In our prosthetic hand the closing springs work just under the soft skin. Design a guard that keeps the skin off them and off the moving foot of their strut.

Datum is the centre of the wrist face: x to the little finger, y to the palm, z to the fingertips. Two places can carry the guard:

- the end of a post at (28.75, -11, 77), facing +x, tapped M3
- the base's deck at z 8.5, which can take a 3.1 mm hole, 5 mm deep, at (20.5, 5.5)

The outer spring is 19 mm in diameter, with its axis in the plane x 16, so it reaches x 25.5. The strut hangs on the same post. The pin in its foot swings 8.5 mm about (y -1, z 25), from (y 7.5, z 24.4) with the hand shut to (y -0.6, z 33.5) with it open, and ends at x 21.8. The springs' seat, 19 mm across, begins 10.5 mm up the strut from that pin. The skin is close outside: stay within x 31 beside the springs, and come inward toward the wrist. The skin slides over the guard at every grip. The guard must come away quickly when springs are changed. Sweat is present. Make 1,500 a year.

A plate would fill the little room there is, so the guard is one 3 mm wire of 304 stainless steel, bent in three planes. Below its flat end it is round, so that the skin slides on it, and sweat does it no harm.

From the post it runs down past the springs at x 28.45. That leaves 1.4 mm to the outer coil. It then leans in past the strut's foot and drops into the deck. All bends have a 6 mm radius, so one bending tool does them.

The upper end is pressed to a flat 1.2 mm thick and 5.9 mm wide, and pierced 3.2 mm for the screw. The flat is flush with the wire's outer side, so it bears on the post without standing further into the skin. The lower end stands 4.5 mm deep in its hole, 0.5 mm off the bottom. One screw therefore holds the guard, and it lifts out.

CAD program (build123d, mm):

```python
"""Bow. Keeps the edge of the shell off the springs and the strut's foot. It lifts out when its one screw is undone."""

from build123d import *

PLAY = 0.25
CLIP_T = 0.6
CLIP_PLAY = 0.15
SCREW_CLEAR = 3.2
BASE_H = 8.5
BOW_D, BOW_BEND_R, BOW_AT, BOW_SOCKET = 3, 6, Vector(20.5, 5.5), 5  # the bow stands in a hole in the deck, at this x, y
BOW_KNEE, BOW_SHIN, BOW_ANKLE_H = (-6.5, 44), (26.5, 0, 29.5), 15  # its bends: y, z beside the springs; x, y, z beside the strut's foot; z above the deck
BOW_FLAT_L, BOW_FLAT_W, BOW_FLAT_T, BOW_RUN_OUT, BOW_HOLE_AT = 11, 5.9, 1.2, 3.6, 3.5  # its upper end is pressed flat
FINGER_PIVOT = Vector(-11, 77)
STRUT_EYE_D = 8
POST_NOSE = 8
SPRING_X = 16
STRUT_X1 = SPRING_X + STRUT_EYE_D / 2 + CLIP_PLAY
POST_END_X = STRUT_X1 + CLIP_T + POST_NOSE
BOW_X = POST_END_X + BOW_FLAT_T - BOW_D / 2


def bow_corners():
    """From the flat end on the spring post, down past the springs, to the socket in the base."""
    post, knee = Vector(BOW_X, FINGER_PIVOT.X, FINGER_PIVOT.Y), Vector(BOW_X, *BOW_KNEE)
    return [post + (post - knee).normalized() * BOW_HOLE_AT, knee, Vector(BOW_SHIN), BOW_AT + Vector(0, 0, BOW_ANKLE_H), BOW_AT + Vector(0, 0, BASE_H - BOW_SOCKET + 2 * PLAY)]


end, knee, *rest = bow_corners()
down = (knee - end).normalized()
across = Plane(end, x_dir=(1, 0, 0), z_dir=down)
with BuildPart() as bow:
    with BuildLine() as path:
        FilletPolyline(end + down * (BOW_FLAT_L + BOW_RUN_OUT), knee, *rest, radius=BOW_BEND_R)
    with BuildSketch(across.offset(BOW_FLAT_L + BOW_RUN_OUT)) as wire:
        Circle(BOW_D / 2)
    sweep(path=path.line)
    with BuildSketch(across.offset(BOW_FLAT_L)) as pad:
        with Locations(((BOW_D - BOW_FLAT_T) / 2, 0)):
            Rectangle(BOW_FLAT_T, BOW_FLAT_W)
    extrude(amount=-BOW_FLAT_L)
    loft([pad.sketch, wire.sketch])
    with Locations(Plane(end + down * BOW_HOLE_AT, z_dir=(1, 0, 0))):
        Hole(SCREW_CLEAR / 2, BOW_D)

result = bow.part
```
